The wheel body of a classroom balancing robot carries a rubber tyre, is in plain view and takes frequent falls; 6,000 are made a year. From the wheel's middle plane, outward positive, a steel hexagon 12 mm across flats and 6 mm long ends at z = 1.95 and drives it, and an M4 x 6 screw with an 8 mm head enters the hexagon's end, where 4.5 mm of thread is available. The tyre is 26 mm wide with two beads 2 mm wide, 48.8 mm in bore as moulded, whose outer faces belong at z = ±11.2 and which must hold without glue, and a sponge ring 14 mm wide with a 49 mm bore lies between them. A blocked drive gives 0.44 N m, and a hand on the robot puts 50 N on the wheel.

An open, spoked shape with a coloured surface suits injection-moulded ABS, which can then be metallised and lacquered blue. Windows, hub and barrel draw along the axis. The tyre's grooves are undercuts, so two slides form them.

Each bead sits on a 50 mm seat between a 53 mm lip and a 52.4 mm rib. The groove is 1.6 mm wide for a 2 mm bead, and this pinch carries the torque. A 1.7 mm ramp lets the bead ride over the rib from the middle.

The barrel is 1.5 mm thick. Twelve spokes, 3.2 mm deep, curve in to a sunk hub, so the hexagon drives near the middle plane. The socket is 12.2 mm across flats and 5 mm deep. The 17 mm hub leaves about 1.3 mm outside its corners, less at the chamfered mouth. A 2 mm floor lets 4 mm of the screw into the thread.

The part in build123d (millimetres):

```python
"""Rim."""

from math import cos, degrees, radians, sin
from build123d import *

WIDTH = 184.1
TYRE_W = 26
WHEEL_X = (WIDTH - TYRE_W) / 2
FACE_X = 55.5  # gearbox face
DRAFT_OUT = 0.7
DRAFT_IN = 1
SHAFT_OUT = 21
LEAD_IN = 0.3
COUPLING_L = 18
HEX_AF = 12
COUPLING_BORE_L = 13.5
COUPLING_Z = SHAFT_OUT - COUPLING_BORE_L
RIM_W, LIP_D, LIP_T, BEAD_SEAT_D, BARREL_D = 25.4, 53, 1.5, 50, 47
BEAD_W, BEAD_PINCH, RIB_D, RIB_T = 2, 0.4, 52.4, 0.8  # lip and rib pinch the bead, which carries the torque
RIB_RAMP = 1.7  # the bead rides up this from the middle of the rim, and drops into a groove whose mouth is wider than itself
HUB_D, HUB_FLOOR, HEX_DEEP, HEX_PLAY, M4_CLEAR = 17, 2, 5, 0.2, 4.3
HUB_Z = FACE_X + COUPLING_Z + COUPLING_L - WHEEL_X  # the coupling's end bears here
SPOKES, SPOKE_W, SPOKE_DEEP = 12, (2.5, 3.6), 3.2  # widths at hub and lip, before the draft
WINDOW_R, WINDOW_CORNER = (9.3, 22.6), 0.7
SPOKE_FRONT = [(7.5, 2.8), (15.5, 8.6), (24, 12)]  # radius, z


def polar(r, angle, centre=(0, 0)):
    return centre[0] + r * cos(radians(angle)), centre[1] + r * sin(radians(angle))


def turned(*points):
    """Adds the solid that a half section of (radius, z) sweeps about Z."""
    with BuildSketch(Plane.XZ) as section:
        Polygon(*points, align=None)
    revolve(section.sketch, Axis.Z)


SPOKE_BACK = [(r, z - SPOKE_DEEP) for r, z in SPOKE_FRONT]

side, seat, lip, bore = RIM_W / 2, BEAD_SEAT_D / 2, LIP_D / 2, BARREL_D / 2
bead = side - LIP_T
rib = bead - BEAD_W + BEAD_PINCH
half = [(bore, side), (lip - LEAD_IN, side), (lip, side - LEAD_IN), (lip, bead + 0.1 + LEAD_IN), (lip - LEAD_IN, bead + 0.1), (seat, bead), (seat, rib),
        (RIB_D / 2 - LEAD_IN, rib - 0.1), (RIB_D / 2, rib - 0.1 - LEAD_IN), (RIB_D / 2, rib - RIB_T), (seat, rib - RIB_T - RIB_RAMP)]
mouth, face = HUB_Z - HEX_DEEP, HUB_Z + HUB_FLOOR
with BuildPart() as window:
    with BuildSketch(Plane.XY.offset(mouth)) as gap:
        inner, outer = [[polar(r, turn * (180 / SPOKES - degrees(w / 2 / r))) for turn in (-1, 1)] for r, w in zip(WINDOW_R, SPOKE_W)]
        with BuildLine():
            Polyline(outer[1], inner[1], inner[0], outer[0])
            RadiusArc(outer[1], outer[0], WINDOW_R[1])
        make_face()
        fillet(gap.vertices(), WINDOW_CORNER)
    extrude(amount=side - mouth, dir=(0, 0, 1), taper=-DRAFT_IN)
with BuildPart() as rim:
    with BuildSketch(Plane.XZ):
        with BuildLine():
            ThreePointArc(*SPOKE_FRONT)
            ThreePointArc(*SPOKE_BACK)
            Line(SPOKE_FRONT[0], SPOKE_BACK[0])
            Line(SPOKE_FRONT[-1], SPOKE_BACK[-1])
        make_face()
    revolve(axis=Axis.Z)
    with PolarLocations(0, SPOKES, 180 / SPOKES):
        add(window.part, mode=Mode.SUBTRACT)
    turned(*half, *[(r, -z) for r, z in reversed(half)], (bore - 0.25, SPOKE_BACK[-1][1] - 0.5))
    turned((M4_CLEAR / 2, face), (HUB_D / 2 - 0.1, face), (HUB_D / 2, SPOKE_BACK[0][1] + 1.2), (HUB_D / 2 - 0.1, mouth), (M4_CLEAR / 2, mouth))
    with BuildSketch(Plane.XY.offset(HUB_Z)):
        RegularPolygon((HEX_AF + HEX_PLAY) / 2, 6, major_radius=False)
    extrude(amount=-HEX_DEEP, taper=-DRAFT_OUT, mode=Mode.SUBTRACT)
    chamfer(rim.faces().filter_by(Plane.XY).filter_by_position(Axis.Z, mouth - 0.01, mouth + 0.01)[0].inner_wires()[0].edges(), LEAD_IN)

result = rim.part
```
